This worm turns the base of a table-top robot arm, 100 a year, by walking round a fixed acetal wheel of 50 teeth, module 1.25 and 62.66 mm pitch diameter, whose axis is 40 mm from its own; it must not be driven backwards at a friction of 0.1, and sees 190 N of thrust either way. Along its axis from the middle of the mesh, with the motor on the minus side, a 6802 bearing (15 × 24 × 5 mm) fills −30 to −25, a 698 (8 × 19 × 6 mm) starts at 19.9 with a shim of about 0.1 mm behind its outer ring, chosen at assembly for 0.02 to 0.07 mm of end float, and the motor's face is at −33 with a 5 mm D shaft reaching −9, so there is no length for a coupling. A brass bush 9 mm across and 12 mm long, its inner end at −10, takes the shaft inside the worm, which is drawn out toward the motor through a 23 mm bore while the 698 stays behind.

The motor's shaft reaches almost to the mesh, so the worm is hollow at that end and drives through the bush. A 9 mm bore runs from −30 to −10, with a 6 mm relief to −7 for the shaft's tip. That leaves 3 mm of wall under the 6802 and 2.5 mm in the 14 mm neck.

One right-hand start with a lead of 3.937 mm on a 17.34 mm pitch diameter gives 4.1°. Friction of 0.1 locks up to 6°, so the wheel cannot drive it.

Each bearing takes thrust one way: a 17.5 mm collar rests on the 6802's inner ring and an 11 mm shoulder on the 698's. The 6802's seat is 15.01 mm, a press fit. The 698's is 7.99 mm, so the worm slides out and leaves that bearing in place.

It is turned and chased from aluminium, then hard anodised, since the bare metal would wear against the wheel. Both bearing seats and the 9 mm bore must be masked for that: a coat of 0.05 mm adds about 0.05 mm to a diameter, and a seat of 8.04 mm would not enter the 698.

CAD program (CadQuery, mm):

```python
"""Base worm."""

import math
import cadquery as cq

LEAD_IN = 0.5
INNER_PRESS = 0.01
BEARING_SLIP = 0.01
PRESSURE_ANGLE = 20
WORM_BACKLASH = 0.1
BEARING_ABOVE_MOTOR, COLLAR, COLLAR_LENGTH = 3, 17.5, 8
SHIM_THICK = 0.1
DRIVE_BUSH = 9

motor_shaft, motor_out = 5, 24  # shaft length
lower_bore, lower_width = 15, 5  # 6802
upper_bore, upper_width = 8, 6  # 698
upper_race = 11.5  # outside of the inner ring

module, teeth, centres = 1.25, 50, 40
foot, flange_thick = 27, 6
thread = 11  # half the worm's threaded length
neck, upper_at = 14, 20

helix = round(math.degrees(math.atan(module / (2 * centres - module * teeth))), 1)
wheel_d = module * teeth / math.cos(math.radians(helix))
worm_d = 2 * centres - wheel_d
worm_tip = worm_d + 2 * module
worm_root = worm_d - 2.5 * module
lead = round(math.pi * wheel_d / teeth, 3)
groove = lead / 2 + WORM_BACKLASH - 2.5 * module * math.tan(math.radians(PRESSURE_ANGLE))  # width at the worm's root
motor_at = -foot - flange_thick  # along the worm
shaft_end = motor_at + motor_out
worm_end = motor_at + BEARING_ABOVE_MOTOR
collar_at = worm_end + lower_width
upper_shoulder = upper_at - SHIM_THICK


def chamfered(corners):
    """Corners (radius, z, chamfer) of a turned section, as plain points."""
    points = []
    for k, (r, z, *size) in enumerate(corners):
        if not size:
            points.append((r, z))
            continue
        for other in (corners[k - 1], corners[(k + 1) % len(corners)]):
            far = math.dist((r, z), other[:2])
            points.append((r + (other[0] - r) * size[0] / far, z + (other[1] - z) * size[0] / far))
    return points


# Bearings are pressed on, but the base worm slides in its upper one, which stays behind when the worm is drawn out.
lower, upper = (lower_bore + INNER_PRESS) / 2, (upper_bore - BEARING_SLIP) / 2

DRIVE_BUSH_TOP, DRIVE_RELIEF, DRIVE_RELIEF_TOP = shaft_end - 1, motor_shaft + 1, shaft_end + 2

top = upper_at + upper_width
upper_neck = math.floor(2 * upper_race - 0.5) / 4
worm_section = [
    (0, DRIVE_RELIEF_TOP),
    (DRIVE_RELIEF / 2, DRIVE_RELIEF_TOP),
    (DRIVE_RELIEF / 2, DRIVE_BUSH_TOP),
    (DRIVE_BUSH / 2, DRIVE_BUSH_TOP),
    (DRIVE_BUSH / 2, worm_end, 0.3),
    (lower, worm_end, LEAD_IN),
    (lower, collar_at),
    (COLLAR / 2, collar_at),
    (COLLAR / 2, collar_at + COLLAR_LENGTH),
    (neck / 2, collar_at + COLLAR_LENGTH),
    (neck / 2, -thread),
    (worm_tip / 2, -thread, module),
    (worm_tip / 2, thread, module),
    (upper_neck, thread),
    (upper_neck, upper_shoulder),
    (upper, upper_shoulder),
    (upper, top, LEAD_IN),
    (0, top),
]

root, out = worm_root / 2, worm_tip / 2 + 0.3
flare = (out - root) * math.tan(math.radians(PRESSURE_ANGLE))
turn = (
    cq.Workplane("XZ")
    .polyline([(root, -groove / 2), (out, -groove / 2 - flare), (out, groove / 2 + flare), (root, groove / 2)])
    .close()
    .sweep(cq.Wire.makeHelix(lead, lead, worm_d / 2), isFrenet=True)
)
turns = math.ceil(thread / lead + 0.5)

part = (
    cq.Workplane("XZ")
    .polyline(chamfered(worm_section))
    .close()
    .revolve(360, (0, 0, 0), (0, 1, 0))
    .rotate((0, 0, 0), (0, 0, 1), 45)
)
zone = cq.Workplane("XY", origin=(0, 0, -thread - 0.5)).circle(out + 1).extrude(2 * thread + 1)
for k in range(-turns, turns):
    part = part.cut(turn.translate((0, 0, k * lead)).intersect(zone))

result = part
```
